In a sweeping robot a plastic hood sits over a panel filter, and a steel frame lies between them. Seal the hood to that frame. The seal must also press the frame down with at least 300 N, because that is what closes the filter's own soft rims.

Origin: the filter's centre.
- The two faces are flat, parallel and held 7 mm apart by posts.
- Air passes through an opening of 260 by 360.
- Both faces reach out to 304 by 464.
- The posts stand at 110 to one side and 135 to the other along the short way, 215 along the long way, and take up 6 mm around their centres.

For each filter change the hood tips up by 8 mm at one edge and comes down again. Dusty, damp air, summer and winter. 300 a year.

The seal works as a spring, so its area and stiffness go together. A ring 18 mm wide around the 260 × 360 opening measures 296 × 396 and covers 23,600 mm². Sponge that stays squeezed loses up to about a third of its push in time, so it must start well above 300 N. Firm EPDM sponge, 10 mm thick, is ordered in a grade that presses with at least 20 kPa when new and squeezed to 7: 23,600 × 0.020 = 472 N, of which 315 N remain, just above what is asked. A grade of 14 kPa would start at 330 N and sink to 220 N. A soft foam of 5 kPa would give only 118 N and let the filter's rims leak.

The ring ends 198 mm from the centre, short of the posts at 209, so it needs no notches. A squeeze of 30 % lets the sponge recover when the hood is lifted. EPDM bears damp and cold.

A steel-rule die cuts outline and opening in one stroke; it costs little and repeats exactly. Corners are rounded at 16 outside and 10 inside.

The part in FreeCAD (millimetres):

```python
"""Filter gasket."""

import FreeCAD as App
import Part
from FreeCAD import Vector

FAR = 1500  # reach of a cut that goes through everything
GASKET_T = 10
GASKET_WIDE = 18
FILTER_OPEN = (260, 360)


def pad(size, high, point=(0, 0), z=0, r=0):
    """Feature: rectangular pad that rises from a level."""
    corner = Vector(point[0] - size[0] / 2, point[1] - size[1] / 2, z)
    box = Part.makeBox(size[0], size[1], high, corner)
    if not r:
        return box
    upright = [e for e in box.Edges if abs(e.Vertexes[0].Z - e.Vertexes[-1].Z) > high / 2]
    return box.makeFillet(r, upright)


def windows(shape, size, points=((0, 0),), r=0):
    """Feature: rectangular openings right through."""
    for point in points:
        shape = shape.cut(pad(size, 2 * FAR, point, -FAR, r))
    return shape


opening = FILTER_OPEN
t = GASKET_T
ys = (0,)

foam = pad((opening[0] + 2 * GASKET_WIDE, opening[1] + 2 * (ys[-1] + GASKET_WIDE)), t, r=16)
foam = windows(foam, opening, [(0, y) for y in ys], r=10)

result = foam
Part.show(result)
```
